Each drive wheel of a mobile robot hangs on a swing arm pressed down by a coil spring, and this part holds the spring's upper end and limits the arm's upward travel. Measured from the flat top of a fixed 14 mm post (z = 0, with an M8 thread 22 mm deep in its axis), the spring ends at z = 58.8 mm; it is 46 mm across, of 4 mm wire and 165 mm long when free, and pushes up with 284 N at rest and about 370 N at full travel. The arm's plate surrounds the post with a slot 16 mm wide, rests at z = −25.2 mm and must be stopped as it reaches z = 0, with up to 1,000 N. On the way it tilts by 4.5° and takes the spring's foot 8.5 mm sideways, in a seat with 1 mm of play all round; 200 caps are needed a year, for dry indoor use.

Two jobs lie on one axis, so one turned piece does both: a sleeve that stops the arm, and a flange that holds the spring. Free-cutting steel suits the turning, and zinc keeps it from rusting.

- The sleeve is 20 mm across. The arm's slot is 16 mm wide, so the sleeve overlaps it by 2 mm on each side and can't slip through as the post does.
- The flange's underside lies at 58.8 mm, which gives the spring its fitted length of 84 mm above the resting plate. It is 48 mm across, 1 mm beyond the spring all round, and 5 mm thick.
- Below it a 37 mm spigot, 5 mm long, centres the spring's 38 mm inside. At rest the sleeve is 9 mm clear of the coils. At full travel the spring's foot has moved 8.5 mm, so only 0.5 mm is left at the sleeve's end; the lowest coil may brush it there, but the play in its seat lets it give way.
- A 9 mm bore takes one long M8 screw into the post. It clamps the sleeve on the post's end, so stop loads go back through the screw and not through the spring. The spring at rest is pressed together by 81 mm, but an M8 x 80 screw holds by only 16 mm of thread: when it lets go, about 227 N still throw the cap off. So the screw is M8 x 150, threaded up to its hexagon head. With the arm at rest or lower, the spring is slack while 5 mm of thread still hold (150 − 63.8 − 81), and the same screw draws the cap down when it is fitted. The cap rises 81 mm as the screw comes out, so whatever lies nearer above it is taken off first.
- The screw reaches 86 mm into the post. The post's designer is asked for a 9 mm bore from the foot up to the 22 mm of thread, which leaves the 14 mm post a wall of 2.5 mm.

The part in build123d (millimetres):

```python
"""Spring cap."""

import math
from functools import cache
from build123d import *

SWING_T = 8
SWING = 4.5
PIVOT_Y = -190
PIVOT_Z = 40
SPRING_AT = (150, 116)
TAB_Z = 128
SEAT_H = 5
SPRING_D = 46
SPRING_WIRE = 4
SPRING_FITTED = 84
SLEEVE_D = 20
SWING_COS, SWING_TAN = math.cos(math.radians(SWING)), math.tan(math.radians(SWING))
BUMP_Z = round(PIVOT_Z + (TAB_Z + SWING_T - PIVOT_Z) / SWING_COS + (SPRING_AT[1] + SLEEVE_D / 2 - PIVOT_Y) * SWING_TAN, 1)


def sin(degrees):
    return math.sin(math.radians(degrees))


def tan(degrees):
    return math.tan(math.radians(degrees))


def outline(*corners):
    """A face through corners (u, v) or (u, v, radius)."""
    edges, ends = [], []
    for k, corner in enumerate(corners):
        before, here, after = (Vector(*c[:2]) for c in (corners[k - 1], corner, corners[(k + 1) % len(corners)]))
        a, b = (before - here).normalized(), (after - here).normalized()
        radius, half = (corner[2] if len(corner) > 2 else 0), a.get_angle(b) / 2
        ends.append((here + a * (radius / tan(half)), here + b * (radius / tan(half))) if radius else (here, here))
        if radius:
            edges.append(Edge.make_three_point_arc(ends[-1][0], here + (a + b).normalized() * (radius / sin(half) - radius), ends[-1][1]))
    edges += [Edge.make_line(p[1], q[0]) for p, q in zip(ends, ends[1:] + ends[:1]) if (p[1] - q[0]).length > 1e-6]
    face = Face(Wire(edges))
    return face if face.normal_at().Z > 0 else -face


def turned(*corners, mode=Mode.ADD, plane=Plane.XY):
    """Revolves corners (radius, z) about the plane's normal; a third number chamfers that corner, or rounds it if negative."""
    points = []
    for k, corner in enumerate(corners):
        size, here = (corner[2] if len(corner) > 2 else 0), Vector(*corner[:2])
        if size > 0:
            points += [tuple(here + (Vector(*c[:2]) - here).normalized() * size)[:2] for c in (corners[k - 1], corners[(k + 1) % len(corners)])]
        else:
            points.append((*corner[:2], -size))
    revolve(Plane(plane.origin, plane.x_dir, -plane.y_dir) * outline(*points), Axis(plane.origin, plane.z_dir), mode=mode)


@cache
def make_spring_cap():
    """z = 0 lies on the post; the sleeve's end stops the swing arm on the way up.

    Its screw is M8 x 150, threaded to the head, so that the spring is slack before the screw leaves the post.
    """
    seat, spigot, rim = TAB_Z + SWING_T + SPRING_FITTED - BUMP_Z, SPRING_D / 2 - SPRING_WIRE - 0.5, SPRING_D / 2 + 1
    with BuildPart() as cap:
        turned((4.5, 0), (SLEEVE_D / 2, 0, 0.3), (SLEEVE_D / 2, seat - SEAT_H), (spigot, seat - SEAT_H, 1), (spigot, seat), (rim, seat, 0.3), (rim, seat + 5, 0.5), (4.5, seat + 5))
    return cap.part


result = make_spring_cap()
```
